A drone that flies inside tanks has a cage; this piece spans its top from one side rail to the other. Heights are from the rails' top face, x from the middle, in mm.

- Its feet stand upright in bores of 2.1, 11.5 deep, at x ±170.
- Lengthwise rods cross on its inside at x ±66 on the flat roof, and at x ±145, height 103, on shoulders that slope 35°.
- Clips 4 long with 2.3 bores are slid on from the feet, and must pass every corner.
- A lidar dome of 44 diameter is centred 84 high, 11 to one side of the hoop's plane. Keep at least 12 clear of it at rest.
- The 2.2 kg drone meets ceilings at 1 m/s, and the piece must spring back.
- Wet, dusty surroundings.
- 600 a year, three to a drone, 100 apart.

The knock carries ½ × 2.2 × 1² = 1.1 J, and a springy piece takes it up with less force than a stiff one. Stainless 301 spring wire of 2 mm fits the bores and yields only when bent tighter than 190,000 × 1 / 1,500 = 127 mm radius. Wire of 3 mm would yield at 190 mm, though it would hold (3 / 2)² = 2.25 times the energy first; it would need wider bores and weigh 30 g instead of 13 g.

Reckoned as a frame clamped at its feet, the piece yields under 100 N on the roof's two corners, after 8.5 mm: it holds ½ × 100 × 8.5 = 425 N mm, or 0.4 J. A flat ceiling meets three pieces at once, which hold 1.3 J, so they spring back. The roof sags between its corners, though: at 1.1 J the middle of a lone piece would sink 20 mm, and reach the dome after 17. The lengthwise rods under it prevent this. They are of the same wire and bend, and cross the piece by the dome 20 mm from their own corners. Rod and piece each give about 0.41 mm per newton there, where the piece alone would sink 16 mm, so each rod bears 16 / (0.41 + 0.41) = 20 N. This lifts the middle by 0.67 mm per newton, or 13 mm, and it sinks only 20 - 13 = 7 mm. A pipe end or bracket that meets the middle of one piece is worse: without help from the lengthwise rods, the wire would reach the dome after 17 mm, with only 0.1 J taken up. Near such things the drone must fly at √(2 × 0.1 / 2.2) = 0.3 m/s or less.

One length of wire is bent four times, so there are no joints to break. The corners have 15 mm radii: over a clip's 4 mm the wire curves by 4² / (8 × 15) = 0.13 mm, and the bore has 0.3 mm of play.

The roof's centre line is 121 mm above the rails, which leaves about 15.5 mm to the dome. Both ends have a small chamfer to enter bores and clips.

The part in CadQuery (millimetres):

```python
"""Upper hoop. z = 0 is the middle of the rails' thickness, 0.75 below their top face.

HOOP_Z and RAIL_Z are heights above the ground on which the cage stands.
"""

from math import radians, tan
import cadquery as cq

ROD_D = 2
ROD_BEND = 15
ROD_CHAMFER = 0.2
CAGE = 170
ROOF = 120
SLOPE = 35
HOOP_Z = {1: 198, -1: 2}  # upper and lower half
RAIL_Z = 76.5
RAIL_T = 1.5


def both(half):
    """The corners of one side, and those of the other."""
    return half + [(-c[0], *c[1:]) for c in reversed(half)]


def hoop_path(half):
    top, foot = HOOP_Z[half] - RAIL_Z, half * RAIL_T / 2
    knee = top - half * (CAGE - ROOF) * tan(radians(SLOPE))
    return [(x, 0, z) for x, z in both([(-CAGE, foot), (-CAGE, knee), (-ROOF, top)])]


points = hoop_path(1)
path = cq.Wire.makePolygon(points).fillet(ROD_BEND)

result = (
    cq.Workplane("XY", origin=points[0])
    .circle(ROD_D / 2)
    .sweep(path)
    .faces("%PLANE")
    .edges()
    .chamfer(ROD_CHAMFER)
)
```
